Please design the front end of a 750 W servo motor. It bolts the motor to the machine and holds the front bearing and shaft seal. Datum is the mounting face, rear negative.

- Machine: 80 mm square flange, pilot 70 h7 and 3 high, four M6 screws on a 90 circle, tightened from behind.
- Seal: 35 outside, 7 wide, flush with the pilot's end.
- Bearing: 47 x 14, front face at -6; its outer ring's land starts at 38.4 diameter. A 0.3 shim and a 47 x 1.75 bore circlip hold it.
- Shaft: 20 in the bearing, 19 at the seal. Its circlip, 27 across, lies from -6 to -4.8 and goes on from the front, before the seal.
- Motor frame: 79.5 square, meets you at -20, bore 74 H7, sealed by a 1.5 cord O-ring.
- Four M4 screws come from the rear, tips at -5.9, at (-21.5, 35.5) from the centre lines, seen from the front, and every quarter turn.
- Resin starts at -24.5.

The bearing brings 671 N sideways and 210 N forward. Washdown outside, oil at the seal. 50,000 a year.

The seats must be true to each other, but most of the body only links them. At 50,000 a year that suits a die casting in A380, with the seats turned afterwards.

The flange is 8 mm thick. Behind it the corners are relieved, so that the M6 screws can be reached. The bearing sits in a boss 54.5 mm across, which leaves 2.5 mm of wall outside the circlip groove. Its shoulder starts at 41 mm, so it touches only the outer ring.

Eight ribs, 12 mm high, carry the side load from the boss to the outer wall. Pockets in the pilot's face stop at -2 and the room behind starts at -5.5, which leaves an even 3.5 mm web that casts soundly.

The spigot is 4 mm long. Its groove is 1.15 mm deep from the frame's bore and squeezes the 1.5 mm cord by 23%. The M4 threads lie outside that O-ring and engage for 8 mm, twice their diameter.

The part in FreeCAD (millimetres):

```python
"""Front bracket."""

import math
import FreeCAD as App
import Part
from FreeCAD import Vector

FLANGE, FLANGE_T, FLANGE_R = 80, 8, 6
PILOT_D, PILOT_H = 70, 3
MOUNT_CIRCLE, MOUNT_HOLE = 90, 6.6
BODY, RELIEF, RELIEF_R, BODY_EDGE = 79.5, 26, 7, 0.8  # square with its corners relieved for the mounting bolts
FRONT_LEN = 20
SCREW_NEAR, SCREW_FAR = 21.5, 35.5  # M4 tie screws, from the two centre lines
TIE_THREAD = 4
TIE_HOLE = 4.5
TIE_SINK = 6
TIE_CORE = 2.9
Z_FRAME = -FRONT_LEN
STOCK, CAST_R, ROOT_R, WEB = 0.5, 1, 0.5, 3.5  # machining stock, fillets and walls of the brackets
SIDE_DRAFT = 0.7
CORE_DRAFT = 2
LEAD = 0.5  # lead-in chamfers
FRONT_BORE = 74
SPIGOT_LEN = 4
SPIGOT_PLAY = 0.03
SPIGOT_INSIDE = 68.4
GLAND = dict(cord=1.5, width=2, depth=1.15, land=0.6)
FRONT_BEARING = dict(bore=20, outside=47, width=14, ring=28.6, corner=0.6)  # 6204
Z_FRONT_BEARING = -6
SEAL_OD, SEAL_W, SEAL_WEB_HOLE, SHOULDER_BORE, SHOULDER_STEP = 35, 7, 31, 41, 0.5
FRONT_BOSS_D = 54.5
FRONT_BOSS_LEN = FRONT_LEN + SPIGOT_LEN
BORE_CLIP = dict(groove=49.5, slot=1.85, t=1.75, lug=6.4, back=4.4, hole=2.5, gap=7.3)  # DIN 472, 47 x 1.75
SHIM_T = 0.3
RIB_COUNT = 8
RIB_T = 2.6
FRONT_RIB_H = 12
LOBE_SLANT = 24
LOBE_TO = 24
LOBE_BESIDE_SCREW = 17.8
LOBE_WALL = 1.8
FRONT_LOBE_R = 1.7
POCKET_IN, POCKET_OUT, POCKET_FLOOR, POCKET_COUNT = 43, 65, -2, 4  # cored pockets inside the pilot
ORIGIN, AXIS = Vector(0, 0, 0), Vector(0, 0, 1)


def polar(radius, degrees):
    return radius * math.cos(math.radians(degrees)), radius * math.sin(math.radians(degrees))


def turned(point, degrees):
    """A point of the plane, turned about the origin."""
    c, s = polar(1, degrees)
    return point[0] * c - point[1] * s, point[0] * s + point[1] * c


def lean(depth, degrees):
    """What a draft takes off a side over a depth."""
    return abs(depth) * math.tan(math.radians(degrees))


TIE_POINTS = [turned((-SCREW_NEAR, SCREW_FAR), 90 * k) for k in range(4)]
MOUNT_POINTS = [polar(MOUNT_CIRCLE / 2, 45 + 90 * k) for k in range(4)]


def around(shape, count):
    """Copies of a shape, evenly spaced about the z axis."""
    return [shape.rotated(ORIGIN, AXIS, 360 / count * k) for k in range(count)]


def line(start, end):
    return Part.LineSegment(start, end).toShape()


def corner(centre, start, end):
    """The arc about a centre, the short way from start to end."""
    middle = (start - centre) + (end - centre)
    middle.normalize()
    return Part.Arc(start, centre + middle * (start - centre).Length, end).toShape()


def outline(points, z=0, inset=0):
    """A polygon; a third number rounds that corner.

    An inset needs an anticlockwise polygon with all its corners rounded.
    """
    places = [Vector(p[0], p[1], z) for p in points]
    corners = []
    for i, p in enumerate(points):
        here = places[i]
        a, b = here - places[i - 1], places[(i + 1) % len(places)] - here
        a, b = Vector(a.y, -a.x, 0), Vector(b.y, -b.x, 0)
        a.normalize()
        b.normalize()
        radius = p[2] if len(p) > 2 else 0
        if a.cross(b).z < 0:
            radius = -radius
        centre = here - (a + b) * (radius / (1 + a.dot(b)))
        corners.append((centre, centre + a * (radius - inset), centre + b * (radius - inset)))
    edges = []
    for i, (centre, start, end) in enumerate(corners):
        if len(points[i]) > 2:
            edges.append(corner(centre, start, end))
        edges.append(line(end, corners[(i + 1) % len(corners)][1]))
    return Part.Wire(edges)


def half_section(points):
    """The (radius, z) outline of a round feature."""
    return Part.Face(outline(points)).rotated(ORIGIN, Vector(1, 0, 0), 90)


def drafted(points, z0, z1, degrees):
    """An outline drawn from z0 to z1, narrowing by its draft."""
    return Part.makeLoft([outline(points, z0), outline(points, z1, lean(z1 - z0, degrees))], True, True)


def drafted_discs(diameter, z0, z1, degrees, points=((0, 0),)):
    """Discs drawn from z0 to z1, narrowing by their draft."""
    r = diameter / 2
    return [Part.makeCone(r, r - lean(z1 - z0, degrees), abs(z1 - z0), Vector(x, y, z0), Vector(0, 0, z1 - z0))
            for x, y in points]


def body_outline(size):
    """The square with relieved corners."""
    side = [(size / 2, -RELIEF, BODY_EDGE), (size / 2, RELIEF, BODY_EDGE), (RELIEF, RELIEF, RELIEF_R)]
    return [(*turned((x, y), 90 * k), r) for k in range(4) for x, y, r in side]


def cored(core, floor):
    """A drafted pocket with a rounded floor."""
    return core.makeFillet(ROOT_R, [e for e in core.Edges if abs(e.CenterOfMass.z - floor) < 0.01])


def ribbed_room(boss_d, boss_top, floor, rib_top):
    """The room between a bearing boss and a bracket's wall, crossed by ribs."""
    neck, wall, draft = boss_d / 2, SPIGOT_INSIDE / 2, lean(boss_top - floor, CORE_DRAFT)
    room = half_section([(neck, boss_top), (wall, boss_top), (wall - draft, floor, CAST_R), (neck + draft, floor, CAST_R)])
    room = room.revolve(ORIGIN, AXIS, 360).rotated(ORIGIN, AXIS, 180 / RIB_COUNT)
    slope = lean(rib_top - floor, CORE_DRAFT)
    x, foot, crest = neck - CAST_R, (RIB_T + slope) / 2, (RIB_T - slope) / 2
    section = Part.makePolygon([Vector(x, -foot, floor), Vector(x, foot, floor), Vector(x, crest, rib_top),
                                Vector(x, -crest, rib_top), Vector(x, -foot, floor)])
    rib = Part.Face(section).extrude(Vector(wall - neck + 2 * CAST_R, 0, 0))
    room = room.cut(around(rib, RIB_COUNT))
    flanks = [f for f in room.Faces if isinstance(f.Surface, Part.Plane) and abs(f.normalAt(0, 0).z) < 0.5]
    return room.makeFillet(ROOT_R, [e for f in flanks for e in f.Edges if abs(e.CenterOfMass.z - rib_top) > ROOT_R])


def pilot_pocket(z, inset=0):
    """The outline of the pocket on the x axis, between two ribs inside the pilot."""
    radius = 2 * CAST_R
    web = WEB / 2 + radius
    along = Vector(*polar(1, 180 / POCKET_COUNT), 0)
    across = Vector(along.y, -along.x, 0)
    up = Vector(0, 0, z)
    ends = []
    for r, way in ((POCKET_OUT / 2, -1), (POCKET_IN / 2, 1)):
        centre = along * math.sqrt((r + way * radius) ** 2 - web ** 2) + across * web
        on_arc = centre * ((r + way * inset) / centre.Length)
        on_web = centre - across * (radius - inset)
        ends.append((centre + up, on_arc + up, on_web + up))
    (oc, oa, ow), (ic, ia, iw) = ends
    (oc2, oa2, ow2), (ic2, ia2, iw2) = [[Vector(v.x, -v.y, v.z) for v in end] for end in ends]
    return Part.Wire([
        Part.Arc(oa2, Vector(POCKET_OUT / 2 - inset, 0, z), oa).toShape(),
        corner(oc, oa, ow), line(ow, iw), corner(ic, iw, ia),
        Part.Arc(ia, Vector(POCKET_IN / 2 + inset, 0, z), ia2).toShape(),
        corner(ic2, ia2, iw2), line(iw2, ow2), corner(oc2, ow2, oa2)])


def lobe_pocket(spigot, side, to, radius):
    """A pocket in a joint face, outside its spigot, in a lobe on one hand."""
    clear, top, (s, c) = spigot / 2 + STOCK + LEAD / 2, BODY / 2 - LOBE_WALL, polar(1, 90 - LOBE_SLANT)
    return [(side * x, y, radius) for x, y in (((clear - top * c) / s, top), (to, (clear - to * s) / c), (to, top))][::side]


def spigot_line(bore, play, root, way, gland=GLAND):
    """(radius, z) along a spigot with its O-ring groove, from the root to the tip."""
    r, floor, near, far = (bore - play) / 2, bore / 2 - gland["depth"], gland["land"], gland["land"] + gland["width"]
    steps = [(r, 0), (r, near), (floor, near), (floor, far), (r, far), (r, SPIGOT_LEN - LEAD), (r - LEAD, SPIGOT_LEN)]
    return [(x, root + way * z) for x, z in steps]


def front_casting():
    """The front bracket as it leaves the die; z = 0 is the flange face."""
    top, boss, floor = PILOT_H + STOCK, -FRONT_BOSS_LEN - STOCK, POCKET_FLOOR - WEB
    bore, seal = FRONT_BEARING["outside"] / 2 - STOCK / 2, SEAL_OD / 2 - STOCK / 2
    seal_floor, hole = PILOT_H - SEAL_W + STOCK, SEAL_WEB_HOLE / 2 - STOCK / 2
    half = FLANGE / 2
    square = [(half, -half, FLANGE_R), (half, half, FLANGE_R), (-half, half, FLANGE_R), (-half, -half, FLANGE_R)]
    casting = drafted(square, STOCK, -FLANGE_T, SIDE_DRAFT)
    casting = casting.fuse(drafted(body_outline(FLANGE), STOCK, -FRONT_LEN - STOCK, SIDE_DRAFT)).removeSplitter()
    casting = casting.fuse(drafted_discs(PILOT_D + 2 * STOCK, STOCK, top, CORE_DRAFT)
                           + drafted_discs(FRONT_BORE + 2 * STOCK, -FRONT_LEN - STOCK, boss, CORE_DRAFT)).removeSplitter()
    # room round the bearing boss
    casting = casting.cut(ribbed_room(FRONT_BOSS_D, boss, floor, floor - FRONT_RIB_H))
    # cored seats of the bearing and the seal
    seats = half_section([(0, boss), (bore, boss), (bore - lean(boss - floor, CORE_DRAFT), floor - 2 * STOCK), (hole - lean(WEB, CORE_DRAFT), floor - 2 * STOCK), (hole, seal_floor),
                          (seal - lean(SEAL_W, CORE_DRAFT), seal_floor), (seal, top), (0, top)])
    casting = casting.cut(seats.revolve(ORIGIN, AXIS, 360))
    # pockets between four ribs inside the pilot
    pocket = Part.makeLoft([pilot_pocket(top), pilot_pocket(POCKET_FLOOR, lean(top - POCKET_FLOOR, 2 * CORE_DRAFT))], True, True)
    casting = casting.cut(around(cored(pocket, POCKET_FLOOR), POCKET_COUNT))
    casting = casting.cut(drafted_discs(MOUNT_HOLE - STOCK, -FLANGE_T, STOCK, CORE_DRAFT, MOUNT_POINTS))
    # all eight lobes are cored, those of the tie screws from both sides
    casting = casting.cut(drafted_discs(TIE_HOLE - STOCK, -FRONT_LEN - STOCK, TIE_SINK - FRONT_LEN - STOCK, CORE_DRAFT, TIE_POINTS))
    for start in (TIE_SINK - FRONT_LEN - STOCK, STOCK):
        casting = casting.cut(drafted_discs(TIE_CORE, start, 1 - FLANGE_T, CORE_DRAFT / 2, TIE_POINTS))
    for side, to in ((1, LOBE_TO), (-1, LOBE_BESIDE_SCREW)):
        core = drafted(lobe_pocket(FRONT_BORE, side, to, FRONT_LOBE_R), -FRONT_LEN - STOCK, floor, CORE_DRAFT)
        casting = casting.cut(around(cored(core, floor), 4))
    return casting


Z_COLLAR = Z_FRONT_BEARING - FRONT_BEARING["width"]
Z_CLIP_FLANK = Z_COLLAR - SHIM_T - BORE_CLIP["t"]

far, bore, seal_floor = FLANGE, FRONT_BEARING["outside"] / 2, PILOT_H - SEAL_W
clip, step = Z_CLIP_FLANK + BORE_CLIP["slot"], Z_FRONT_BEARING + SHOULDER_STEP
past = 2 * STOCK
bracket = front_casting()
# flange face and pilot, then the seats of the seal and the bearing, then the spigot: all turned
turning = half_section([
    (far, 0), (PILOT_D / 2, 0), (PILOT_D / 2, PILOT_H - LEAD), (PILOT_D / 2 - LEAD, PILOT_H),
    (SEAL_OD / 2 + LEAD, PILOT_H), (SEAL_OD / 2, PILOT_H - LEAD), (SEAL_OD / 2, seal_floor), (SEAL_WEB_HOLE / 2, seal_floor), (SEAL_WEB_HOLE / 2, step),
    (SHOULDER_BORE / 2, step), (SHOULDER_BORE / 2, Z_FRONT_BEARING), (bore, Z_FRONT_BEARING), (bore, clip),
    (BORE_CLIP["groove"] / 2, clip), (BORE_CLIP["groove"] / 2, clip - BORE_CLIP["slot"]), (bore, clip - BORE_CLIP["slot"]),
    (bore, LEAD - FRONT_BOSS_LEN), (bore + LEAD, -FRONT_BOSS_LEN),
    *spigot_line(FRONT_BORE, SPIGOT_PLAY, Z_FRAME, -1)[::-1], (far, Z_FRAME),
    (far, -FRONT_BOSS_LEN - past), (0, -FRONT_BOSS_LEN - past), (0, PILOT_H + past), (far, PILOT_H + past)])
bracket = bracket.cut(turning.revolve(ORIGIN, AXIS, 360))
bracket = bracket.cut([Part.makeCylinder(MOUNT_HOLE / 2, FLANGE_T, Vector(x, y, -FLANGE_T)) for x, y in MOUNT_POINTS])
bracket = bracket.cut([Part.makeCylinder(TIE_THREAD / 2, FRONT_LEN, Vector(x, y, Z_FRAME)) for x, y in TIE_POINTS])
bracket = bracket.cut([Part.makeCylinder(TIE_HOLE / 2, TIE_SINK, Vector(x, y, Z_FRAME)) for x, y in TIE_POINTS])

result = bracket.removeSplitter()
Part.show(result)
```
